- Guides the spring-loaded pin that locks a prosthetic wrist, and houses its spring.
- Datum: the inner face of a 5 mm steel block with an 8 mm hole, distances outward.
- Pin, locked: its 4 mm nose points inward, into a plate ending 0.2 mm short of the block. Its hardened shank, 5.98 mm, lies from 0.3 to 5. A 3.03 mm stem runs on to 14.2.
- The pin is drawn 3 mm outward to unlock, and must stop there.
- Spring: 5 mm outside, round the stem, 6.2 mm long when locked, pushing the shank inward.
- A pull button on the stem has a cup 8.8 mm inside, from 8.8 to 12. Its floor must come to rest at 12.
- The nose takes 1,380 N sideways, rarely and at rest.
- Rain and dust; moved by hand.
- 500 a year.

The side load sets the material. Over the 4.7 mm of shank it averages 1,380 / (6 × 4.7) = 49 MPa. Because the nose is loaded outside the bush, the pressure at the mouth comes to some 300 MPa. Plastic would crush. Phosphor bronze guides hardened steel without seizing, and here its 1 mm wall is backed by the steel block.

Outside, a 7.98 mm seat slips into the block's 8 mm hole and is bonded there with retaining compound, since the spring and every pull on the button push the bush outward. An 8.6 mm collar beyond it sets the depth, then runs to 12 mm, where the button's floor rests. It leaves 0.1 mm all round in the cup.

Inside are three steps, bored from one end. The 6 mm guide ends at 8 mm, so its shoulder stops the shank after exactly 3 mm. A 5.3 mm bore holds the spring up to 11.2 mm. The last 0.8 mm is the spring's floor, with a 3.3 mm hole for the stem.

Turning and boring in one chucking keeps guide and seat in line.

CAD program (CadQuery, mm):

```python
"""Lock bush. z points outward, and the block's inner face lies at z = 24."""

import cadquery as cq

YOKE_HALF = 24
LOCK_SHANK = 6
LOCK_TRAVEL = 3
LOCK_BLOCK_T, LOCK_BUSH_D, LOCK_BUSH, LOCK_SPRING = 5, 8, (YOKE_HALF, 36), (29, 35.2)


def solid_of(profile):
    """Closes a turned profile on its axis."""
    return [(0, profile[0][1]), *profile, (0, profile[-1][1])]


LOCK_PLAY = 0.02
LOCK_SPIGOT = 3
LOCK_COLLAR_D = LOCK_BUSH_D + 0.6
LOCK_BUSH_PROFILE = [(LOCK_BUSH_D - 0.4, LOCK_BUSH[0]), (LOCK_BUSH_D - LOCK_PLAY, LOCK_BUSH[0] + 0.2), (LOCK_BUSH_D - LOCK_PLAY, YOKE_HALF + LOCK_BLOCK_T), (LOCK_COLLAR_D, YOKE_HALF + LOCK_BLOCK_T),
                     (LOCK_COLLAR_D, LOCK_BUSH[1])]
LOCK_BUSH_BORES = [(LOCK_SPIGOT + 0.3, LOCK_BUSH[1]), (5.3, LOCK_SPRING[1]), (LOCK_SHANK, LOCK_SPRING[0] + LOCK_TRAVEL)]  # diameter, end: for stem, spring and shank

bush = (
    cq.Workplane("XZ")
    .polyline([(d / 2, z) for d, z in solid_of(LOCK_BUSH_PROFILE)])
    .close()
    .revolve(360, (0, 0, 0), (0, 1, 0))
)
for d, end in LOCK_BUSH_BORES:
    bush = bush.cut(cq.Workplane("XY", origin=(0, 0, LOCK_BUSH[0])).circle(d / 2).extrude(end - LOCK_BUSH[0]))

result = bush
```
